Charging gas, 38 litres an hour, enters a battery's vent plug through six 3 mm ports and carries fine acid droplets, which must be caught and dripped back before they wet a porous flame arrester above. The ports lie on a 10.7 mm radius in the floor of a round chamber with a 26.3 mm bore; at its centre stands a hub 17 mm across, through which a 14 mm water tube passes. With the hub's top as datum, the floor is 4 mm down and the arrester's lower end 10 mm up, and the catcher goes in from above and sits on the hub. We fit one to each of 20,000 cells a year.

Droplets are heavier than gas, so a plate across their path catches them while the gas turns aside. The part is a disc, 23 mm across and 1.5 mm thick, on a collar that stands on the hub. Its rim reaches 11.5 mm from the axis, past the ports' centres, and leaves about 1.7 mm to the chamber wall. That ring is some 130 mm² against the ports' 42 mm², so gas slows from 0.25 to about 0.08 m/s as it passes, and the drops fall back to the ports.

The collar is 6 mm tall, which puts the disc's underside 4.5 mm above the hub and its top 4 mm below the arrester. It is 17 mm across, to match the hub it is cemented to. Its bore, 14.4 mm narrowing to 14.2 mm, clears the water tube.

It is injection moulded in ABS, which stands the acid mist. The mould parts at the flat top, and the sides have 1° of draft.

The model, in OpenSCAD:

```openscad
// Mist baffle. A disc over the gas ports, on which acid mist gathers and drips back

$fn = 96;

DRAFT = 1;
PLAY = 0.2;
KERB_T = 1.5;
DIP_D = 14;
MIST_D = 23;
MIST_T = 1.5;
MIST_H = 6;

// How far a drafted wall moves in over its height.
function lean(height, angle = DRAFT) = abs(height) * tan(angle);

module disc() {
    hole_r = DIP_D / 2 + PLAY;
    kerb_r = DIP_D / 2 + KERB_T;
    rim_r = MIST_D / 2;

    rotate_extrude()
        polygon([
            [hole_r, 0],
            [kerb_r - lean(MIST_H), 0],
            [kerb_r - lean(MIST_T), MIST_H - MIST_T],
            [rim_r - lean(MIST_T), MIST_H - MIST_T],
            [rim_r, MIST_H],
            [hole_r - lean(MIST_H), MIST_H]
        ]);
}

disc();
```
